Design the lever that turns a press ram's 30 mm stroke into a crimping applicator's strip feed. It hangs beside a wall, 3.6° back from vertical with the ram up, at most 18.5° with it down. An adjustable stop may hold it sooner. It stands still over the last 5 mm.

In mm from the pivot, and right from the wall:
- Journal: 15.96 diameter, 13.1 long, head 20 × 3.
- Ram roller: 14 diameter, 7.3 to 16.7 right, 13.5 behind, rising from 50.5 to 20.5 below. The ram can run 0.6 lower, and the lever must stop it 1.2 higher.
- Roller arm: passes 17 right.
- Ram housing: rear face 17 ahead, from 18.5 to 84.5 below.

Lever vertical:
- Pawl holder: 13 right, shifts ±3 on an M5 screw 5 behind, 83.5 below.
- Feed-screw collar: 12 × 3, 17.5 right, 16.5 behind, 70 below.
- Stop: M5, wall side, 12 ahead, 30 below.
- Spring bracket: 22 behind, M4 screws 4 right, 47.5 and 56.5 below.

Spring return, 120 strokes a minute, greased once a shift, 600 a year.

A plain link would keep the feed moving to the end of the stroke, so the roller runs in a shaped groove. Its front wall is the cam: 7 mm of dwell, then a cosine swing over the other 23 mm, which starts and ends at zero speed.

The rear wall only stands clear. The groove widens to about 28 mm at its lower end, so the stop can hold the lever early while the roller goes on down.

The plate is 12.9 mm thick, which leaves 0.2 mm of end play on the journal. Round the groove a pad stands 3 mm higher. It gives the groove 9 mm of depth, lies about level with the pivot's head and clears the roller arm by 1 mm. The pad's lower edge also keeps the pawl holder from turning as its single screw is tightened. The feed's push turns it the other way, and there the screw's grip holds it.

The lever is milled from 42CrMo4 and nitrided, since the roller always works on the same wall. The bore is ground to 16 mm, and a 5 mm hole from the top feeds it.

The model, in build123d:

```python
"""Cam lever. y runs rearward and z up from the pivot; x runs right, with the wall at -19.
PIVOT_Y, PIVOT_Z, ROLLER_Y and ROLLER_Z count from the applicator's own origin."""

from math import cos, pi, radians, sin
from build123d import *

STROKE = 30
HEADROOM = 1.2
FIT = 0.04
COARSE = {3: 0.5, 4: 0.7, 5: 0.8, 6: 1, 8: 1.25, 12: 1.75}
WALL_X = -19
PIVOT_Y = 68
PIVOT_Z = 153
ROLLER_Y = 81.5
ROLLER_Z = 102.5
ROLLER_D = 14
FORE = 3.6
FULL = 18.5
DWELL = 7
STOP_AT = (-12, -30)
LEVER_X, HUB_X, GROOVE_X, GROOVE_PLAY = (WALL_X + 0.1, -3), -6, -12, 0.2
LEVER_Y, LEVER_Z, PAD_Z = (-17.5, 22), (-90, 13.5), (-63, -10.5)
JOURNAL_D = 16
CLAMP_AT = (5, -83.5)
FEED_AT = (-1.5, -70)
COLLAR_Y = (15, 18)
KNOB_D = 12
BRACKET_SCREWS = [(-15, -47.5), (-15, -56.5)]
X, Y, Z = Vector(1, 0, 0), Vector(0, 1, 0), Vector(0, 0, 1)
UP = (Align.CENTER, Align.CENTER, Align.MIN)
CUT = Mode.SUBTRACT


def turned(y, z, angle):
    a = radians(angle)
    return y * cos(a) - z * sin(a), y * sin(a) + z * cos(a)


def groove_centre(rise, back):
    """The roller's place on the lever: a dwell for the crimp, then a cosine swing."""
    share = (1 - cos(pi * (min(max(rise, DWELL), STROKE) - DWELL) / (STROKE - DWELL))) / 2
    return turned(ROLLER_Y + GROOVE_PLAY - FIT - PIVOT_Y, ROLLER_Z + rise - PIVOT_Z, share * (back - FORE) - back)


def outline(*corners, mode=Mode.ADD):
    """A polygon in the open sketch; a third number rounds that corner."""
    Polygon(*[c[:2] for c in corners], align=None, mode=mode)
    for u, v, r in (c for c in corners if len(c) == 3):
        fillet(vertices().sort_by_distance((u, v, 0))[0], r)


def block(x, y, z, mode=Mode.ADD):
    with Locations((x[0], y[0], z[0])):
        Box(x[1] - x[0], y[1] - y[0], z[1] - z[0], align=Align.MIN, mode=mode)


def at_x(points, x):
    return [(x, y, z) for y, z in points]


def bore(places, way, d, depth):
    with Locations(*[Plane(p, z_dir=way) for p in places]):
        Cylinder(d / 2, depth, align=UP, mode=CUT)


def tapped(places, way, size, depth):
    """A blind thread, drilled three pitches deeper."""
    bore(places, way, size, depth)
    bore(places, way, size - COARSE[size], depth + 3 * COARSE[size])


(y0, y1), (z0, z1), corner = LEVER_Y, LEVER_Z, 6
with BuildPart() as p:
    with BuildSketch(Plane.YZ.offset(LEVER_X[0])):
        outline((y0, z0, 2), (y1, z0, 2), (y1, z1 - corner), (y1 - corner, z1), (y0 + corner, z1), (y0, z1 - corner))
    extrude(amount=HUB_X - LEVER_X[0])
    block((HUB_X, LEVER_X[1]), LEVER_Y, PAD_Z)
    with BuildSketch(Plane.YZ.offset(GROOVE_X)):  # the front wall is the cam, the rear one stands clear
        with BuildLine():
            rises = *range(-1, STROKE, 2), STROKE + HEADROOM - FIT
            front = Spline(*[groove_centre(rise, FULL) for rise in rises])
            rear = Line(*[Vector(groove_centre(rise, FORE)) + X * GROOVE_PLAY for rise in (rises[0], rises[-1])])
            for end in 0, 1:
                Line(front @ end, rear @ end)
        make_face()
        offset(amount=ROLLER_D / 2 + GROOVE_PLAY)
    extrude(amount=LEVER_X[1] - GROOVE_X, mode=CUT)
    with BuildSketch(Plane.YZ.offset(HUB_X)), Locations((sum(COLLAR_Y) / 2, FEED_AT[1])):
        SlotOverall(KNOB_D, COLLAR_Y[1] - COLLAR_Y[0] + 0.1, rotation=90)  # takes the feed screw's collar
    extrude(amount=-2, mode=CUT)
    bore([(LEVER_X[0], 0, 0)], X, JOURNAL_D, HUB_X - LEVER_X[0])
    bore(at_x([CLAMP_AT], LEVER_X[0]), X, 5, HUB_X - LEVER_X[0])
    bore([((LEVER_X[0] + HUB_X) / 2, 0, z1)], -Z, 5, z1)  # oil hole
    tapped([(x, y1, z) for x, z in BRACKET_SCREWS], -Y, 4, 7.5)
    tapped(at_x([STOP_AT], LEVER_X[0]), X, 5, 10.5)

result = p.part
```
